- Fixes a spray nozzle to a drone's boom.
- Boom: carbon tube, 20 mm outside, with no holes in it. Its axis is the datum.
- Nozzle: a plastic pipe, 13 mm outside, parallel to the boom and 24 mm from it.
- The nozzle weighs about 70 g with its fittings. It must neither slide nor turn, since its flat fan has to stay in line with the boom.
- A user should be able to shift or realign it with one hex key.
- Rotor vibration, crop chemicals, daily rinsing.
- 1,600 a year.

One key and two tubes call for a single screw that grips both. I put the two bores in one block and join them by a 1.5 mm slit through the waist. An M3 screw crosses the slit 14 mm from the boom's axis, between the bores, and draws both shut.

The near side of the screw hole is clear and the far side is threaded, so no nut can get lost in the field.

The walls round both bores are 3 mm and the piece is 8 mm thick, ample for a 70 g nozzle. Fillets of 3.2 mm smooth the waist where the two rounds meet.

I mill it from 6061-T6 and anodise it against the chemicals. Both bores have a lead-in on the same face.

The model, in OpenSCAD:

```openscad
// Nozzle clamp.

$fn = 96;

CLEAR_M3 = 3.4;
TAP_M3 = 3;
LEAD_IN = 0.5;
SLIT = 1.5;
GEAR_TUBE = 20;
NOZZLE_OFF = 24;
NOZZLE_PIPE = 13;
NOZZLE_CLAMP_WALL = 3;
NOZZLE_CLAMP_T = 8;
NOZZLE_CLAMP_SCREW = 14;
NOZZLE_CLAMP_HALF = NOZZLE_PIPE / 2 + NOZZLE_CLAMP_WALL;
NECK_FILLET = 3.2;
eps = 0.01;

// Chamfers the top rim of a bore of diameter d; the origin is on the face.
module lead_in(d, size = LEAD_IN) {
    translate([0, 0, -size - eps])
        cylinder(h = size + 2 * eps, r1 = d / 2 - eps, r2 = d / 2 + size + eps);
}

// Across a slit: clear on the near side, tapped M3 on the far one.
module pinch_hole(half) {
    rotate([-90, 0, 0]) {
        translate([0, 0, -half - eps])
            cylinder(h = half + eps, d = CLEAR_M3);
        translate([0, 0, -eps])
            cylinder(h = half + 2 * eps, d = TAP_M3);
    }
}

module outline() {
    // Round the inner corners where the arm meets the ring
    offset(r = -NECK_FILLET) offset(delta = NECK_FILLET)
        union() {
            circle(r = GEAR_TUBE / 2 + NOZZLE_CLAMP_WALL);
            hull() {
                circle(r = NOZZLE_CLAMP_HALF);
                translate([NOZZLE_OFF, 0]) circle(r = NOZZLE_CLAMP_HALF);
            }
        }
}

module profile() {
    difference() {
        outline();
        circle(d = GEAR_TUBE);
        translate([NOZZLE_OFF, 0]) circle(d = NOZZLE_PIPE);
        translate([0, -SLIT / 2]) square([NOZZLE_OFF, SLIT]);
    }
}

difference() {
    linear_extrude(height = NOZZLE_CLAMP_T, center = true) profile();
    translate([0, 0, NOZZLE_CLAMP_T / 2]) lead_in(GEAR_TUBE);
    translate([NOZZLE_OFF, 0, NOZZLE_CLAMP_T / 2]) lead_in(NOZZLE_PIPE);
    translate([NOZZLE_CLAMP_SCREW, 0, 0]) pinch_hole(NOZZLE_CLAMP_HALF);
}
```
